One idler of a lift's toothed belt has to move so that the belt can be tightened, and this part carries that idler's post along a flat aluminium base. The datum is the post's axis in its middle position. The post is 20 mm across and stands upright; the belt runs 26.5 mm above the base and pulls with up to 300 N, mainly toward +x. Two M6 screws with 12 mm washers clamp the part from above, into threads at (38, ±9). A round flange, 58 mm across and 7 mm high, stands on the base with its centre at (−51, −14). Adjustment runs along x. One per vehicle makes 400 a year, used indoors.

A flat slotted plate does this job without any machining, so I laser cut it from 6 mm S235, to which the steel post can be welded. The post stands in a 20.3 mm hole and is welded on top only, which keeps the underside flat on the base.

The two slots are 6.8 mm wide and let the plate move 6 mm each way. Lying side by side, they don't keep it from turning: with the screws slack it can swing about 17° either way, so it must be held straight while they are tightened. Their grip then holds it. Even if all 300 N pulled across x, 43 mm from the screws, each would have to hold 730 N, and at 8 kN of clamping force and a friction of 0.15 it holds 1,200 N. Toward −x, which tightens the belt, the neighbouring flange ends the travel after about 5 mm.

The belt's pull tips the post: 300 N × 26.5 mm = 8.0 N m. Across the slots 22.4 mm of the 36 mm width remains, with a section modulus of 134 mm³, so the stress is 59 MPa. The plate ends 17 mm behind the post's axis, because a longer one would lose travel at the flange.

The model, in build123d:

```python
"""Tension slide."""

from build123d import *

ADD = Mode.ADD
CUT = Mode.SUBTRACT
FAR = 600
CLEAR = {3: 3.4, 4: 4.5, 5: 5.5, 6: 6.6, 8: 9}
SLIDE_T, SLIDE_TRAVEL, SLIDE_SLOTS = 6, 12, [(38, -9), (38, 9)]


def outline(points, plane=Plane.XY):
    """A polygon; a third number rounds that corner."""
    with BuildSketch(plane) as sketch:
        flat = [p[:2] for p in points]
        area = sum(a[0] * b[1] - a[1] * b[0] for a, b in zip(flat, flat[1:] + flat[:1]))
        Polygon(*(flat if area > 0 else flat[::-1]), align=None)
        for radius in sorted({p[2] for p in points if len(p) > 2}):
            spots = [Vector(p[:2]) for p in points if p[2:] == (radius,)]
            fillet([v for v in sketch.vertices() if any((Vector(v) - s).length < 1e-6 for s in spots)], radius)
    return sketch.sketch


def rect(u0, u1, v0, v1, *radius):
    return [(u0, v0, *radius), (u1, v0, *radius), (u1, v1, *radius), (u0, v1, *radius)]


def prism(points, plane, length, mode=ADD):
    extrude(outline(points, plane), length, dir=plane.z_dir, mode=mode)


def rods(diameter, spots, start, end, plane=Plane.XY, mode=ADD, end_diameter=None):
    """Cylinders or cones square to the plane, between two heights over it."""
    with Locations(*[plane.location * Pos(u, v, (start + end) / 2) for u, v in spots]):
        if end_diameter is None:
            Cylinder(diameter / 2, end - start, mode=mode)
        else:
            Cone(diameter / 2, end_diameter / 2, end - start, mode=mode)


def holes(diameter, spots, start=-FAR, end=FAR, plane=Plane.XY, end_diameter=None):
    rods(diameter, spots, start, end, plane, CUT, end_diameter)


CENTRE = [(0, 0)]

with BuildPart() as part:
    prism(rect(-17, 54, -18, 18, 6), Plane.XY, SLIDE_T)
    holes(20.3, CENTRE)
    with BuildSketch():
        with Locations(*SLIDE_SLOTS):
            SlotCenterToCenter(SLIDE_TRAVEL, CLEAR[6] + 0.2)
    extrude(amount=SLIDE_T, mode=CUT)

result = part.part
```
